- Connects one end of an AA cell to the circuit board of a toy's controller. The same piece serves plus and minus.
- Datum: the board's surface, and the plane of the cell's end with a 50.3 mm cell in the middle of its bay.
- The cell's axis is 10.6 mm from the board. Cells are pushed in toward the board, sideways to their length.
- The piece passes a window 6.6 mm wide, from 0.7 mm on the cell's side of the end plane to 1.3 mm beyond it. It is soldered to the board on the cell's side.
- At the plus end, two ribs stop the flat end of a reversed cell about 1 mm on the cell's side of the end plane. That cell must not touch this piece.
- Current: 0.44 A on average, 2 A at most.
- It must keep pressing on cells somewhat shorter than 50.3 mm, through years of cell changes.
- 360,000 a year.

A bent strip does this with a single piece of metal. Spring steel gives the spring, and nickel plating gives the contact and takes solder. At 360,000 a year it is blanked from strip and formed on a multi-slide machine.

The strip is 6 mm wide, 0.3 mm clear of each side of the window, and 0.25 mm thick. A 3.2 mm foot lies on the board. A bend of 101° then raises a leaf of 9.1 mm that leans 11° toward the cell. At the cell's axis the strip turns back by 60°. This rounded crown touches the cell, and the 0.8 mm tip beyond it leads the cell in.

From the foot to the crown the free length is about 11 mm, bend included, so the stiffness is 3 × 200,000 × 0.0078 / 11³ = 3.5 N/mm.

The lean sets how hard the crown presses. At 6° the crown would only just reach a 50.3 mm cell, so it wouldn't press on it, and a shorter cell would lose contact: AA cells may be as short as 49.2 mm, which would leave a gap of 1.1 mm. At 11° the crown stands 0.8 mm on the cell's side of the end plane. It must stay less than 1 mm, or the crown would reach a reversed cell. It is also 0.1 mm past the edge of the window. The tip enters the window freely, and the strip springs back by 0.1 mm as the crown passes, at 0.1 × 3.5 = 0.35 N. The tip suits this lean. After a turn of only 24°, a 2.4 mm tip would end 0.6 mm behind the crown, still 0.2 mm on the cell's side of the end plane, and a 50.3 mm cell would catch on it. After the turn of 60°, the 0.8 mm tip ends 1.25 × (1 − cos 49°) + 0.8 × sin 49° = 1.0 mm behind the crown, 0.2 mm beyond the cell's end, and leads the cell in. A longer tip at this slope could touch the wall behind it, 1.5 mm beyond the cell's end, when a cell pushes it back. Each contact presses with 0.8 × 3.5 = 2.8 N on a 50.3 mm cell, and with (0.8 − 1.1 / 2) × 3.5 = 0.9 N on the shortest. The contact force has to be tested, and so does pushing cells in.

The model is in FreeCAD:

```python
"""Cell contact.

The origin is on the board's surface, at the free end of the foot, 3.2 mm on the cell's side of the plane of the cell's end.
x runs outward, away from the cell, and z from the board toward the cell's axis.
BOARD_Z, BAY_FLOOR and CELL_Z are heights in the controller; only the differences between them count here.
"""

import math
import FreeCAD as App
import Part
from FreeCAD import Vector

BOARD_Z = -9.9
BAY_FLOOR = (-12.1, -13.3)
CELL_D = 14.3
CELL_Z = BAY_FLOOR[1] - CELL_D / 2 - 0.05
CONTACT_T, CONTACT_W, CONTACT_R, CONTACT_FOOT, CONTACT_LEAN, CONTACT_FLARE, CONTACT_TIP = 0.25, 6, 1, 3.2, 11, 60, 0.8  # this lean puts the crown 0.8 mm on the cell's side of the end plane, so that it presses


def contact_legs():
    """Foot, leaf and tip of a cell contact as (length of the flat, angle of the bend after it)."""
    lean, r = math.radians(CONTACT_LEAN), CONTACT_R + CONTACT_T / 2
    leaf = (BOARD_Z - CELL_Z - CONTACT_T / 2 - r * (1 + 2 * math.sin(lean))) / math.cos(lean)
    return [(CONTACT_FOOT, 90 + CONTACT_LEAN), (leaf, -CONTACT_FLARE), (CONTACT_TIP, 0)]


def contact_section():
    """The section of the strip in x and z."""
    at, heading, edges = Vector(0, 0, CONTACT_T / 2), 0, {1: [], -1: []}
    along = lambda h: Vector(math.cos(math.radians(h)), 0, math.sin(math.radians(h)))
    left = lambda h: along(h + 90)
    for length, angle in contact_legs():
        to = at + along(heading) * length
        for s in edges:
            side = left(heading) * (s * CONTACT_T / 2)
            edges[s].append(Part.LineSegment(at + side, to + side).toShape())
        at = to
        if angle:
            r = math.copysign(CONTACT_R + CONTACT_T / 2, angle)
            centre = at + left(heading) * r
            for s in edges:
                points = [centre - left(heading + angle * f) * (r - s * CONTACT_T / 2) for f in (0, 0.5, 1)]
                edges[s].append(Part.Arc(*points).toShape())
            heading += angle
            at = centre - left(heading) * r
    start, end = [
        Part.LineSegment(edges[1][k].Vertexes[k].Point, edges[-1][k].Vertexes[k].Point).toShape()
        for k in (0, -1)
    ]
    return Part.Face(Part.Wire(edges[1] + [end] + edges[-1][::-1] + [start]))


section = contact_section().translated(Vector(0, -CONTACT_W / 2, 0))
contact = section.extrude(Vector(0, CONTACT_W, 0))

result = contact
Part.show(result)
```
